Carries the works behind a clock dial. Datum: clock axis, x to three o'clock, y to twelve.

- Front face lies on the dial's back: a disc of radius 164.5 with a window out to radius 131. Pilot holes at radius 147.5, at 45°, 135°, 225° and 315°.
- Six gear pins, necks knurled to 2.95 mm, at (0, 74.4), (±74.17, −5.84), (6.09, −63.26), (57.44, −75.11), (−45.26, −75.11). Gear backlash is 0.5 mm.
- Movement on the axis, behind: case 56 × 56 mm, corners 4 mm, bush 8 mm thick and 23 mm long. Parts on the bush in front need 18.5 mm. The case must not turn.
- Motor behind: shaft at (−3.68, −103.95) carries a gear whose 9 mm hub ends level with the plate's front face; M2 screws at (23.61, −105.91) and (−34.61, −120.42).
- Hanger screws, 3.5 mm, at (±30, 129): 90 N shear and about 87 N pull each.
- A battery box is stuck behind.
- Black where seen. Dry rooms. 5,000 a year.

This plate sets every gear centre, so all holes should come from one zero. I rout and drill it from the back in one set-up, in 6 mm MDF, and paint it black. Board is light, takes screws and gives the battery box a flat face.

At 320 mm across it covers the window and stays hidden behind the dial's disc. Four countersunk 2.9 mm holes match the dial's pilots.

The bush leaves 23 − 18.5 = 4.5 mm for the board, less than the full 6 mm. A pocket 3 mm deep and 56.5 mm square brings that spot down to 3 mm and keeps the case from turning.

Pin holes are 2.6 mm, so the knurls bite. A 12 mm hole passes the motor's shaft and keeps the gear's hub from rubbing on the board. The motor's screws get 2.2 mm holes. The hanger's holes are 2.5 mm, so its 3.5 mm screws grip this board as well as the dial.

The part in CadQuery (millimetres):

```python
"""Gear plate. The back is at z = 0. The pocket keeps the movement from turning."""

from math import cos, radians, sin
import cadquery as cq

DOT_R = 147.5
PLATE_R = 160
PLATE_T = 6
SINK_D = 5
HANGER_Y = 135
HANGER_HOLES = [(-30, -6), (30, -6)]
MODULE = 1.55
LARGE, MEDIUM, SMALL = 48, 34, 20  # teeth; the centre gear has as many as a large one
PIN_HOLE = 2.6
CASE_CORNER = 4
BUSH_HOLE = 8.3
POCKET_W = 56.5
POCKET_DEEP = 3
MOTOR_MID = (-4, -8.5)
MOTOR_TURN, MOTOR_SCREWS_APART = 14, 60


def polar(r, angle):
    return r * cos(radians(angle)), r * sin(radians(angle))


def mesh(mate, teeth, way, turn):
    """Place, teeth and turn of a gear that stands in that direction from its mate, tooth in gap."""
    (x, y), mate_teeth, mate_turn = mate
    dx, dy = polar(MODULE * (teeth + mate_teeth) / 2, way)
    pitch = 360 / teeth
    tooth = way + 180 + pitch / 2 + (way - mate_turn) * mate_teeth / teeth
    return (x + dx, y + dy), teeth, tooth + pitch * round((turn - tooth) / pitch)


TRAIN = {"centre": ((0, 0), LARGE, 52)}
for name, mate, *setting in [
    ("top", "centre", LARGE, 90, 155), ("right", "centre", LARGE, -4.5, 5), ("left", "centre", LARGE, 184.5, 60),
    ("middle", "centre", MEDIUM, -84.5, 67), ("low right", "middle", MEDIUM, -13, 12), ("low left", "middle", MEDIUM, 193, 0),
    ("drive", "middle", SMALL, -103.5, 48),
]:
    TRAIN[name] = mesh(TRAIN[mate], *setting)
IDLERS = ["top", "right", "left", "middle", "low right", "low left"]
PINS = [TRAIN[name][0] for name in IDLERS]
MOTOR_AT = cq.Location(cq.Vector(*TRAIN["drive"][0], 0), cq.Vector(0, 0, 1), MOTOR_TURN)
MOTOR_HOLES = [(MOTOR_MID[0] + side * MOTOR_SCREWS_APART / 2, MOTOR_MID[1]) for side in (-1, 1)]
MOTOR_SCREWS = [(MOTOR_AT * cq.Location(cq.Vector(x, y, 0))).toTuple()[0][:2] for x, y in MOTOR_HOLES]
PLATE_SCREWS = [polar(DOT_R, 45 + 90 * k) for k in range(4)]
HANGER_SCREWS = [(x, HANGER_Y + y) for x, y in HANGER_HOLES]
PLATE_HOLES = [(2.2, MOTOR_SCREWS), (2.5, HANGER_SCREWS), (PIN_HOLE, PINS),
               (BUSH_HOLE, [(0, 0)]), (12, [TRAIN["drive"][0]])]

pocket = cq.Workplane("XY").rect(POCKET_W, POCKET_W).extrude(POCKET_DEEP).edges("|Z").fillet(CASE_CORNER)
plate = cq.Workplane("XY").circle(PLATE_R).extrude(PLATE_T).cut(pocket)
for d, places in PLATE_HOLES:
    plate = plate.faces(">Z").workplane(origin=(0, 0, 0)).pushPoints(places).hole(d)

# The plate screws are sunk into the back
plate = plate.faces("<Z").workplane(origin=(0, 0, 0)).pushPoints(PLATE_SCREWS).cskHole(2.9, SINK_D, 90)

result = plate
```
